Please design the right half of the survey drone's fuselage skin, 120 a year. Datum: x forward, z up from the floor, y = 0 the mid-plane, where the left half meets it.

The outside is a smooth body. Full width and height: 75 wide, z 221 to 305 at x = -782, where the tail cone starts; 172 wide, z 178 to 395 at x = 0; 62 wide, z 221 to 283 at the nose, x = 486. Bulkheads inside hold the shape and lead the loads, such as a landing's from the leg mount, into this skin, which carries them from one bulkhead to the next.

Leave openings for:
- wing, lying at z = 349.5 from x = -242 to 60, and the hatch ahead of it, whose edge falls from z = 357 at x = 97 to 305 at x = 326
- camera well, x -116 to 16, up to z = 204
- leg mount, x 172 to 216, up to z = 190
- side door, x -205 to 45, z 222 to 320, corners 20

The nose motor's bell (x 422 to 460) and the batteries behind it need cooling air. It stands in full sun.

The bulkheads hold the shape, but the skin carries the loads between them, so this piece has to be strong as well as light and true, over a length of 1.27 m. At 120 a year an injection tool that size is hard to justify, so I vacuum-form PC-ABS, trim it on the router and paint it white for the sun.

The split on the mid-plane lets the half lift straight off its tool. I lean the surface in by 3.5° from keel and spine, since the section would otherwise run parallel to the pull there. The wall is 1.5 mm. I have not worked out whether it buckles in a hard landing; the free edges beside the hatch and the door would go first. Load the first fuselage through its legs, up to the hardest landing allowed, before more are made. Each half stops 0.09 mm short of the mid-plane, which leaves the bond line.

The router cuts all openings. Their inside corners have a 7 mm radius, apart from the door's 20, so a cutter can turn in them and no sharp corner starts a crack.

For air I drill two 14 mm holes at x = 463, just ahead of the motor's bell, and three of 9 mm under the nose for the batteries.

CAD program (CadQuery, mm):

```python
"""Right shell."""

import math
import cadquery as cq

RIM = 0.09  # half of the bond line between two formed halves
SHELL = 1.5  # wall of the fuselage and of printed covers
HULL = ((-1052, 15, 241, 291, 266, 2.2), (-950, 26, 233, 297, 267, 2.3), (-820, 35, 224, 301, 264, 2.4), (-700, 44, 216, 316, 264, 2.5),
        (-550, 57, 206, 335, 266, 2.6), (-400, 70, 197, 351, 268, 2.7), (-240, 81, 187, 370, 272, 2.9), (-100, 86, 181, 391, 274, 3),
        (0, 86, 178, 395, 274, 3), (190, 83, 176, 374, 268, 3), (300, 74, 179, 354, 262, 2.8), (380, 62, 186, 334, 257, 2.6),
        (440, 48, 201, 311, 254, 2.3), (486, 31, 221, 283, 252, 2))
HULL_DRAFT = 3.5  # each half leans in from the keel and the spine
TAIL_END = HULL[0][0]
NOSE_X = HULL[-1][0]
TAIL_SEAM = -782
ROUTED = 7  # inside corners of the shells' cut-outs
SILL_Z = 349.5  # the wing lies on this edge
FAIRING_X, HATCH_X = (-242, 36), 326  # wing fairing and battery hatch
TOP_OPENING = ((FAIRING_X[0], 420), (FAIRING_X[0], SILL_Z), (60, SILL_Z), (97, 357), (HATCH_X, 305), (HATCH_X, 420))
DOOR_X = (-205, 45)
DOOR_Z = (222, 320)
DOOR_R = 20
WELL_X = (-116, 16)
WELL_Z = 204
GEAR_X = (172, 216)
GEAR_Z = 190
INLETS, INLET_D = ((345, 24), (359, 22), (373, 20)), 9  # air for packs and boards, under the nose: x, y
MOTOR_INLETS, MOTOR_INLET_D = ((463, 58), (463, 30)), 14  # ram air for the cruise motor, ahead of its bell: x, angle above the widest line


def eased(rows, x):
    """The row at x, on smooth curves through the given ones."""
    k = min(max(sum(row[0] <= x for row in rows) - 1, 0), len(rows) - 2)
    rate = lambda i: [(b - a) / (rows[i + 1][0] - rows[i][0]) for a, b in zip(rows[i], rows[i + 1])]
    slope = lambda i: [(p + q) / 2 for p, q in zip(rate(max(i - 1, 0)), rate(min(i, len(rows) - 2)))]
    h = rows[k + 1][0] - rows[k][0]
    t = (x - rows[k][0]) / h
    return [(1 + 2 * t) * (1 - t) ** 2 * a + t * (1 - t) ** 2 * h * p + t * t * (3 - 2 * t) * b + t * t * (t - 1) * h * q for a, b, p, q in zip(rows[k], rows[k + 1], slope(k), slope(k + 1))]


def on_body(x, angle):
    """A point of the left side, at an angle above the widest line, and the normal there."""
    def at(x, angle):
        _, half, low, high, mid, n = eased(HULL, x)
        c, s = math.cos(math.radians(angle)), math.sin(math.radians(angle))
        r = (abs(c) ** n + abs(s) ** n) ** (-1 / n)
        lean = math.tan(math.radians(HULL_DRAFT)) * half * r * c
        return cq.Vector(x, half * r * c, mid + ((high - mid if s > 0 else mid - low) - lean) * r * s)
    return at(x, angle), (at(x, angle + 0.2) - at(x, angle - 0.2)).cross(at(x + 0.5, angle) - at(x - 0.5, angle)).normalized()


def body_line(x, inset, side):
    """Half of the section at x, from keel to spine, lying inset inside the outer face."""
    def at(angle):
        p, n = on_body(x, angle)
        p = p - cq.Vector(0, n.y, n.z) * (inset / (n.y ** 2 + n.z ** 2))
        return cq.Vector(x, side * p.y * (abs(angle) < 90), p.z)
    points = [at(15 * k - 90) for k in range(13)]
    ends = [(at(-87) - points[0]).normalized() * (points[1] - points[0]).Length,
            (points[-1] - at(87)).normalized() * (points[-1] - points[-2]).Length]
    return cq.Edge.makeSpline(points, tangents=ends, parameters=list(range(13)), scale=False)


def stations(first, last, count):
    return [first + (last - first) * k / count for k in range(count + 1)]


HULL_STATIONS = stations(TAIL_END, NOSE_X, 36)


def through_side(corners, radius=ROUTED):
    """The prism of a side view's outline, with the router's corners."""
    return cq.Workplane("XZ").polyline(corners).close().extrude(120, both=True).edges("|Y").fillet(radius)


def side_rect(x, z):
    return (x[0], z[0]), (x[1], z[0]), (x[1], z[1]), (x[0], z[1])


def shell_blank(side):
    """One half as it comes off the forming tool."""
    def ring(x):
        outer, inner = body_line(x, 0, side), body_line(x, SHELL, side)
        return cq.Wire.assembleEdges([
            outer,
            cq.Edge.makeLine(outer.endPoint(), inner.endPoint()),
            inner,
            cq.Edge.makeLine(inner.startPoint(), outer.startPoint()),
        ])
    y = sorted((RIM * side, 120 * side))
    limits = cq.Workplane(origin=(TAIL_SEAM + RIM, y[0], 0)).box(500 - TAIL_SEAM - RIM, y[1] - y[0], 500, centered=False)
    return cq.Workplane(obj=cq.Solid.makeLoft([ring(x) for x in HULL_STATIONS[3:]])).intersect(limits)


def motor_inlet(x, angle, side):
    """A cutter along the hull's normal."""
    at, normal = on_body(x, angle)
    plane = cq.Plane(origin=(at.x, side * at.y, at.z), normal=(normal.x, side * normal.y, normal.z))
    return cq.Workplane(plane).workplane(offset=-6).circle(MOTOR_INLET_D / 2).extrude(9)


side = -1

shell = (
    shell_blank(side)
    .cut(through_side(TOP_OPENING))
    .cut(through_side(side_rect(WELL_X, (150, WELL_Z))))
    .cut(through_side(side_rect(GEAR_X, (150, GEAR_Z))))
    .cut(through_side(side_rect(DOOR_X, DOOR_Z), DOOR_R))
    .cut(
        cq.Workplane(origin=(0, 0, 170))
        .pushPoints([(x, side * y) for x, y in INLETS])
        .circle(INLET_D / 2)
        .extrude(215 - 170)
    )
)
for x, angle in MOTOR_INLETS:
    shell = shell.cut(motor_inlet(x, angle, side))

result = shell
```
